This is the live electrode of an atmospheric plasma head that treats a width of 500 mm; it lies buried in soft silicone in a pocket 518 mm long and 38 mm high. Its back is bonded to five ceramic tiles, each 100 × 28 × 6 mm, in a row at 102 mm pitch about the pocket's middle; the tiles are bonded in turn to the water-cooled wall behind them, and a ceramic strip shuts the pocket 12.5 mm in front of the tiles' faces. Up to 600 W at 13.56 MHz arrives by a rod from above, at mid-length and 6 mm in front of the tiles, whose 8 mm shoulder seats 15 mm above the pocket's middle and whose M6 stud, 12 mm long, is tightened to 2.5 N m; about 250 W of heat has to leave through the tiles, no gas or water touches the part, and 60 are needed a year.

A plain bar does this job, so I saw it from drawn 6061 flat, 12 × 30 × 510 mm, round its edges with a cutter and add one tapped hole. Aluminium carries the current and spreads the heat evenly over the tiles. They pass 250 W with a drop of 250 × 0.006 / (25 × 5 × 0.1 × 0.028) = 4 K. The silicone bonds on their two sides, each taken as 0.1 mm thick at 1 W/mK, add 250 × 0.0002 / (1 × 5 × 0.1 × 0.028) = 4 K. That puts the bar 8 K above the cooled wall, so it needs no water of its own.

The length covers the 500 mm width with 5 mm over at each end, and leaves 4 mm to the pocket's wall at each end. The 12 mm thickness leaves 0.5 mm for silicone, most of it behind the ceramic strip. The 1 mm round edges keep the electric field from crowding there, and leave a 28 mm flat that matches the tiles. Those round the two sawn ends have the same radius, because the field would crowd there too if they were left sharp. The outer tiles stop 1 mm short of the ends, just where this rounding begins, so no contact is lost.

The M6 thread has 3 mm of metal on each side. It is 14 mm deep, so the 12 mm stud can't bottom before the shoulder seats. That shoulder makes the electrical contact, which is why the bar stays bare.

The model, in FreeCAD:

```python
"""Electrode. Powered electrode. It is dry: its 250 W pass through the insulators into the cooled wall, with a drop of 8 K.

Heights are from the head's outlet, 30 below the pocket's middle; the insulators lie toward -x.
"""

import FreeCAD as App
import Part
from FreeCAD import Vector

PITCH = {3: 0.5, 4: 0.7, 5: 0.8, 6: 1, 8: 1.25, 16: 2}
RUN_OUT = 3
WALL_EDGE = 1
ELECTRODE_T, ELECTRODE_H, ELECTRODE_L, ELECTRODE_Z, ELECTRODE_TAP = 12, 30, 510, 30, 14
FEED_STUD = 6


def core_drill(size, pitch):
    return round(size - pitch + 0.01, 1)


def tapped_hole(point, way, size, deep):
    """Blind thread, with the core hole that runs on under it."""
    pitch = PITCH[size]
    thread = Part.makeCylinder(size / 2, deep, point, way)
    core = Part.makeCylinder(core_drill(size, pitch) / 2, deep + RUN_OUT * pitch, point, way)
    return thread.fuse(core).removeSplitter()


FEED_SEAT = Vector(0, 0, ELECTRODE_Z + ELECTRODE_H / 2)


def electrode_bar():
    corner = Vector(-ELECTRODE_T / 2, -ELECTRODE_L / 2, ELECTRODE_Z - ELECTRODE_H / 2)
    bar = Part.makeBox(ELECTRODE_T, ELECTRODE_L, ELECTRODE_H, corner)
    return bar.makeFillet(WALL_EDGE, bar.Edges)  # round the sawn ends too: the field crowds at any sharp edge


electrode = electrode_bar()
electrode = electrode.cut(tapped_hole(FEED_SEAT, Vector(0, 0, -1), FEED_STUD, ELECTRODE_TAP))

result = electrode
Part.show(result)
```
